- The fixed core of a drone's outrunner motor: it holds the stator and both bearings, and stands on the arm.
- Datum: the arm's top face, z up the motor axis, in mm.
- Arm: four M4 screws on a 30 circle, rising 6 above the face.
- Stator: bore 19, from z = 13 to 27. Its windings hang below it, from radius 12.3 outward.
- Two ball bearings, 6 x 15 x 5: the lower at z = 3 to 8, the upper at z = 22 to 27. The shaft slides in their inner rings.
- Under the lower bearing: a washer 9 wide and a screw head, 2.5 deep together, turning with the shaft.
- Loads: 54 N upward from the shaft through the lower bearing; 1.2 N m of reaction from the stator. Up to 9,000 rpm, with a warm stator.
- 6,000 a year, used outdoors.

Bearings and stator must share one axis, or the air gap becomes uneven. A single piece turned from 7075-T6 bar gives that, and leads heat from the stator into the foot.

The bearing seats are 14.985 mm, a light press on the outer rings. Between them the bore narrows to 13 mm. The shoulder at z = 8 takes the 54 N, because the thrust pulls the lower bearing up against it. The seat runs on down to the foot's face, which leaves room for the washer and screw.

Outside, an 18.96 mm spigot takes the stator with 0.04 mm for adhesive, and still has 2 mm of wall round the upper bearing. Below it the tube grows to 21.5 mm, a ledge for the stator that stays 1.5 mm clear of the windings.

The foot is 6 mm thick, so the M4 screws use its full height. It is milled to a 23 mm round with four lugs, 8.5 mm wide, and then anodised.

CAD program (FreeCAD, mm):

```python
"""Motor base."""

import math
import FreeCAD as App
import Part
from FreeCAD import Vector

ARM_ANGLES = (135, 225, 45, 315)            # the four M4 screws, in degrees round the motor's axis
MOTOR_PCD = 30
STATOR_H = 14
STATOR_Z = 13
STATOR_TOP = STATOR_Z + STATOR_H
BOND = 0.04                                 # play of a bonded seat
BEARING_OD = 15
BEARING_W = 5
BEARING_SEAT = BEARING_OD - 0.015
LOW_BEARING_Z, TOP_BEARING_Z = 3, STATOR_TOP - BEARING_W
FOOT_D, FOOT_H, LUG_D, LUG_FILLET = 23, 6, 8.5, 3.5
TUBE_D, STATOR_SEAT, TUBE_BORE = 21.5, 19, 13
LEAD_IN = 0.4


def on_arm(along, across, angle=45):
    """A point in plan, along and across a line from the axis at this angle."""
    a = math.radians(angle)
    return Vector(along * math.cos(a) - across * math.sin(a), along * math.sin(a) + across * math.cos(a), 0)


def turned(points):
    """A round piece from its half section (radius, height)."""
    outline = Part.makePolygon([Vector(r, 0, z) for r, z in points + points[:1]])
    return Part.Face(outline).revolve(Vector(0, 0, 0), Vector(0, 0, 1), 360)


def foot_outline():
    """The round foot with its four lugs, filleted where they meet."""
    r, w, reach = FOOT_D / 2, LUG_D / 2, MOTOR_PCD / 2
    # centre of the fillet, its middle, and where it touches the round foot
    fy = w + LUG_FILLET
    fx = math.sqrt((r + LUG_FILLET) ** 2 - fy ** 2)
    m = math.radians(225) + math.atan2(fy, fx) / 2
    mx, my = fx + LUG_FILLET * math.cos(m), fy + LUG_FILLET * math.sin(m)
    tx, ty = fx * r / (r + LUG_FILLET), fy * r / (r + LUG_FILLET)
    edges = []
    for a in sorted(ARM_ANGLES):
        edges += [
            Part.Arc(on_arm(tx, -ty, a), on_arm(mx, -my, a), on_arm(fx, -w, a)).toShape(),
            Part.LineSegment(on_arm(fx, -w, a), on_arm(reach, -w, a)).toShape(),
            Part.Arc(on_arm(reach, -w, a), on_arm(reach + w, 0, a), on_arm(reach, w, a)).toShape(),
            Part.LineSegment(on_arm(reach, w, a), on_arm(fx, w, a)).toShape(),
            Part.Arc(on_arm(fx, w, a), on_arm(mx, my, a), on_arm(tx, ty, a)).toShape(),
            Part.Arc(on_arm(tx, ty, a), on_arm(r, 0, a + 45), on_arm(tx, -ty, a + 90)).toShape(),
        ]
    return Part.Wire(edges)


MOTOR_HOLES = [on_arm(MOTOR_PCD / 2, 0, a) for a in ARM_ANGLES]

seat, bore, c = BEARING_SEAT / 2, TUBE_BORE / 2, LEAD_IN
spigot, low = (STATOR_SEAT - BOND) / 2, LOW_BEARING_Z + BEARING_W

foot = Part.Face(foot_outline()).extrude(Vector(0, 0, FOOT_H))
tube = turned([(0, FOOT_H), (TUBE_D / 2, FOOT_H), (TUBE_D / 2, STATOR_Z), (spigot, STATOR_Z), (spigot, STATOR_TOP - c), (spigot - c, STATOR_TOP), (0, STATOR_TOP)])
base = foot.fuse(tube).removeSplitter()
base = base.cut(turned([(0, 0), (seat + c, 0), (seat, c), (seat, low), (bore, low), (bore, TOP_BEARING_Z), (seat, TOP_BEARING_Z),
                        (seat, STATOR_TOP - c), (seat + c, STATOR_TOP), (0, STATOR_TOP)]))
for p in MOTOR_HOLES:
    base = base.cut(Part.makeCylinder(2, FOOT_H + 2, p - Vector(0, 0, 1)))     # M4

result = base.removeSplitter()
Part.show(result)
```
